In a board painting box, two upright edge rollers sit in the paint between boards. An incoming board must raise them by its weight, and they must sink again when it has gone. Datum: centre of the fixed axle that this part rocks on.

- The axle is 8 mm across outside shoulders 238 mm apart. From 128 mm out from the middle, springs and seats are in the way.
- The trough's floor is 49.5 mm below the datum.
- The rollers slide on upright rods 175 mm toward the exit, 35 to 114 mm each side of the middle. Their end caps are 43 mm across. Stops end their travel with the caps' undersides 33.5 mm above the datum.
- Boards up to 160 mm wide run level, undersides 28 to 32.5 mm above the datum, and must not be touched by the lifted end.
- The entry wall, 50 to 59 mm out, reaches 16 mm above the datum.
- A board's end may put 70 N on it.
- It lifts out by hand.
- 1,000 a year.

A rocker needs a bar for the board and a run under the rollers, and one closed loop of 6 mm rod gives both. The run lies on the floor, 158 mm toward the exit, so it passes beside the upright rods and under the caps. The bar stands 89 mm out and 69 mm up, beyond the entry wall. A level board turns the loop 22.6 to 25 degrees and raises the run 64 to 71 mm. At the most it is still 0.5 mm under the wood, and the rollers are short of their stops.

An S-bend in each side hooks over the axle with 0.4 mm of play, so the frame lifts straight off. The sides, 122 mm from the middle, bear on the shoulders. The run and the long sides outweigh the bar, so it falls back by itself.

With 70 N in the bar's middle the stress there is at most 70 x 244 / 4 / 21.2 = 201 MPa. The S-bends see more. With the rollers at their stops the bar is 111 mm out, so each side carries 35 x 111 = 3,885 N mm at the axle. That is 183 MPa in a straight rod, but 1.46 times as much, 267 MPa, on the inside of so tight a bend. S355 yields at 355 MPa, so I take it. It is bent on a CNC bender, butt welded in the run, and zinc plated.

The part in FreeCAD (millimetres):

```python
"""Lifting frame."""

import math

import FreeCAD as App
import Part
from FreeCAD import Vector

SHEET = 1.5
RAIL_Y = 175
LOW_SCREW_Z = 43
M5_NUT = (8, 4)
JOURNAL_D = 8
ON_NUT = (M5_NUT[0] + JOURNAL_D) / 2  # from a screw up to the axle that lies on its nut
ROLLER_Z = LOW_SCREW_Z + ON_NUT
ROD_D, ROD_R = 6, 9
FRAME_X, FRAME_PLAY = 122, 0.4
FRAME_GAP = 0.5  # closed by a butt weld, whose bead is left off
SADDLE_R, SADDLE_LEG = (JOURNAL_D + FRAME_PLAY + ROD_D) / 2, 6
RUN_Y, RUN_Z = 17, SHEET + ROD_D / 2  # the low run rests on the floor
BAR_Y, BAR_Z = 264, 120  # a level board at its lowest still clears the run, and leaves the edge rollers free of their stops
KNEE_Z, ELBOW_Z = 37, 112

run = (RUN_Y - RAIL_Y, RUN_Z - ROLLER_Z)
bar = (BAR_Y - RAIL_Y, BAR_Z - ROLLER_Z)


def rounded(points, radius):
    """Edges of an open polyline with its inner corners rounded."""
    edges = []
    start = points[0]
    for before, corner, after in zip(points, points[1:], points[2:]):
        u = (before - corner).normalize()
        v = (after - corner).normalize()
        half_angle = u.getAngle(v) / 2
        setback = radius / math.tan(half_angle)
        a = corner + u * setback
        b = corner + v * setback
        middle = corner + (u + v).normalize() * (radius / math.sin(half_angle) - radius)
        edges.append(Part.LineSegment(start, a).toShape())
        edges.append(Part.Arc(a, middle, b).toShape())
        start = b
    edges.append(Part.LineSegment(start, points[-1]).toShape())
    return edges


def frame_path():
    """Half of the loop, from the gap in the low run to the middle of the bar; the pivot is the x axis."""
    x, r, leg = FRAME_X, SADDLE_R, -SADDLE_LEG
    lower = rounded(
        [
            Vector(FRAME_GAP / 2, *run),
            Vector(x, *run),
            Vector(x, -r, KNEE_Z - ROLLER_Z),
            Vector(x, -r, 0),
        ],
        ROD_R,
    )
    saddle = [
        Part.Arc(Vector(x, -r, 0), Vector(x, 0, r), Vector(x, r, 0)).toShape(),
        Part.LineSegment(Vector(x, r, 0), Vector(x, r, leg)).toShape(),
        Part.Arc(Vector(x, r, leg), Vector(x, 2 * r, leg - r), Vector(x, 3 * r, leg)).toShape(),
    ]
    upper = rounded(
        [
            Vector(x, 3 * r, leg),
            Vector(x, 3 * r, ELBOW_Z - ROLLER_Z),
            Vector(x, *bar),
            Vector(0, *bar),
        ],
        ROD_R,
    )
    return Part.Wire(lower + saddle + upper)


path = frame_path()

profile = Part.Wire(Part.makeCircle(ROD_D / 2, Vector(FRAME_GAP / 2, *run), Vector(1, 0, 0)))
half = path.makePipeShell([profile], True, False)
rod = half.fuse(half.mirror(Vector(0, 0, 0), Vector(1, 0, 0)))

result = rod
Part.show(result)
```
